- Insulates a motor's coils from the steel of one stator slot.
- Datum: the motor's axis, with radii from it.
- Slot: a trapezoid 16.1 wide at radius 61 and 23.9 wide at radius 75.5, corners R1, 200 long. Its mouth toward the rotor is 3.5 wide, in the middle of the narrow side.
- At each end a plastic insulator surrounds the slot's outline for 4 mm. It goes on after the liner, and there its crowns, one on each tooth, roof the edges of the liner's side walls.
- Wire is laid through the mouth by a needle after the liner is in. A wedge then rests on the inside of the narrow side.
- Voltage: a drive link of 565 to 750 V, switched fast.
- Heat: up to 150 °C, then resin that is cured in place.
- Every cubic millimetre it takes is lost to copper.
- 36,000 a year.

The section is constant from end to end, so the liner is an extruded profile cut to length. PPSU keeps its shape at 150 °C and insulates well in a thin wall.

The wall is 0.5 mm. It follows the slot on all sides, so the coil keeps the full trapezoid less that skin. Outside corners are R1 like the slot's, and inside corners R0.5, which keeps the wall even.

The narrow side is open over 3.5 mm, just as wide as the slot's mouth, so the needle passes freely. The lips left on each side cover the steel there and give the wedge a seat.

It is 206.5 mm long, cut to +0/−0.5. What stands out at each end lies inside the end insulators, so there is no straight gap from wire to steel where the two meet. The liner slides in lengthwise before the insulators go on, and their crowns then trap it.

The crowns stand 208 mm apart, and the liner needs play between them: from 20 to 150 °C PPSU grows more than the steel by 206.5 × 130 × (55 − 12) × 10⁻⁶ = 1.2 mm. A liner of the full 208 mm would push the insulators off the stack by as much. The 1.5 mm of play leaves 0.3 mm when hot. Even if the shortest liner, 206 mm, slides to one end, 206 − 204 = 2 mm still lie inside the other insulator.

The model, in FreeCAD:

```python
"""Slot liner. Lines the slot up to its mouth."""

import math
import FreeCAD as App
import Part
from FreeCAD import Vector

STACK_L = 200
SLOTS = 12
SLOT_ANGLE = 360 / SLOTS
TOOTH_W = 16
SLOT_TOP, SLOT_FLOOR, SLOT_MOUTH, SLOT_R = 61, 75.5, 3.5, 1
LINER_T, LINER_OVER = 0.5, 4  # the end insulators' crowns stand so far off the stack
LINER_PLAY = 1.5  # between the crowns: at 150 C PPSU outgrows the steel by 1.2; cut to +0/-0.5


def tan(degrees):
    return math.tan(math.radians(degrees))


def slot_half_width(radius):
    """Between the parallel flanks of two teeth, at that distance along the slot's middle."""
    return radius * tan(SLOT_ANGLE / 2) - TOOTH_W / 2 / math.cos(math.radians(SLOT_ANGLE / 2))


def slot_body(length, inset=0):
    """A slot along x without its mouth; inset gives the inside of its liner."""
    flank = inset / math.cos(math.radians(SLOT_ANGLE / 2))
    half = [(r, slot_half_width(r) - flank) for r in (SLOT_TOP + inset, SLOT_FLOOR - inset)]
    points = [Vector(r, -v, 0) for r, v in half] + [Vector(r, v, 0) for r, v in reversed(half)]
    outline = Part.Face(Part.makePolygon(points + points[:1]))
    body = outline.extrude(Vector(0, 0, length))
    corners = [e for e in body.Edges if e.BoundBox.ZLength > length / 2]
    return body.makeFillet(SLOT_R - inset, corners)


liner_l = STACK_L + 2 * LINER_OVER - LINER_PLAY
liner = slot_body(liner_l).cut(slot_body(liner_l, LINER_T))
mouth = Part.makeBox(
    SLOT_MOUTH, SLOT_MOUTH, liner_l, Vector(SLOT_TOP - SLOT_MOUTH / 2, -SLOT_MOUTH / 2, 0)
)
liner = liner.cut(mouth)

result = liner
Part.show(result)
```
